One half of a cart's handle slides in a rail with a 23 mm bore, then crosses to the cart's middle. Take the rail's mouth and axis as the datum. Pulled out, the crossbar's axis is 523 mm behind the mouth, level with the rail, and the middle is 303.5 mm inboard. There the end enters a 22.4 mm wide coupler that reaches 48 mm to each side, with a spring button on top, 25 mm from the middle. A rubber grip covers the crossbar from 50 to 170 mm from the middle. In the rail, a stop screw points down 215 mm inside the mouth and a 6 mm spring button points outward at 177 mm. The half slides in by 375 mm. The hand lifts with 140 N. It is used in salt air; 3,000 a year.

Rail and coupler both suit a 22 mm round tube, so one bent piece does it all. It is 6061-T6 with a 3 mm wall, bent once to a 90 mm radius, about four diameters, so that the bore stays open. The bend leaves the crossbar straight over the whole grip.

Bending is greatest at the rail's mouth: 140 N x 523 mm = 73 Nm, or 97 MPa over 753 mm³. The tail runs 240 mm into the rail to hold that moment. The 3 mm wall also gives the M4 stop screw four turns of thread, and the 16 mm bore has room for the spring clips.

The holes are on straight lengths, away from the bend. Each goes through one wall only: the tapped one underneath, and 6.3 mm ones for the buttons on the outside and on top. The inner end stops 1 mm short of the middle, so that the two halves don't collide.

The part in CadQuery (millimetres):

```python
"""Near handle. x runs along the rail's axis toward the crossbar, with the rail's mouth at x = 874; y points to the cart's middle and z up."""

import cadquery as cq

NEAR = -1
SHEET = 1.5
BED_Y = 289
SIDE_Y = BED_Y + SHEET
TUBE_D, TUBE_WALL = 22, 3
RAIL_D = 26
RAIL_Y = SIDE_Y + RAIL_D / 2
HANDLE_X, HANDLE_R, HANDLE_GAP = 1397, 90, 2
STOP_M = 4
STOP_X, BUTTON_X = 659, 697
TAIL_X = STOP_X - 25
BUTTON_D = 6
COUPLER_BUTTON_Y = -25
COUPLER_PIN_Y = (12, 38)
PIN_D = 5


def handle_holes(side):
    """Place, direction and diameter of each hole; those for pins go right through."""
    holes = [((STOP_X, 0, 0), (0, 0, -1), STOP_M), ((BUTTON_X, 0, 0), (0, side, 0), BUTTON_D + 0.3)]
    if side == NEAR:
        return [*holes, ((HANDLE_X, RAIL_Y + COUPLER_BUTTON_Y, 0), (0, 0, 1), BUTTON_D + 0.3)]
    return [*holes, *[((HANDLE_X, y - RAIL_Y, 0), (0, 0, 1), PIN_D) for y in COUPLER_PIN_Y]]


side = NEAR

path = (
    cq.Workplane("XY")
    .moveTo(TAIL_X, 0)
    .lineTo(HANDLE_X - HANDLE_R, 0)
    .tangentArcPoint((HANDLE_X, -side * HANDLE_R), relative=False)
    .lineTo(HANDLE_X, -side * (RAIL_Y - HANDLE_GAP / 2))
)
handle = (
    cq.Workplane("YZ", origin=(TAIL_X, 0, 0))
    .circle(TUBE_D / 2)
    .circle(TUBE_D / 2 - TUBE_WALL)
    .sweep(path)
)
for at, way, d in handle_holes(side):
    hole = cq.Workplane(cq.Plane(origin=at, normal=way)).circle(d / 2).extrude(TUBE_D, both=d == PIN_D)
    handle = handle.cut(hole)

result = handle
```
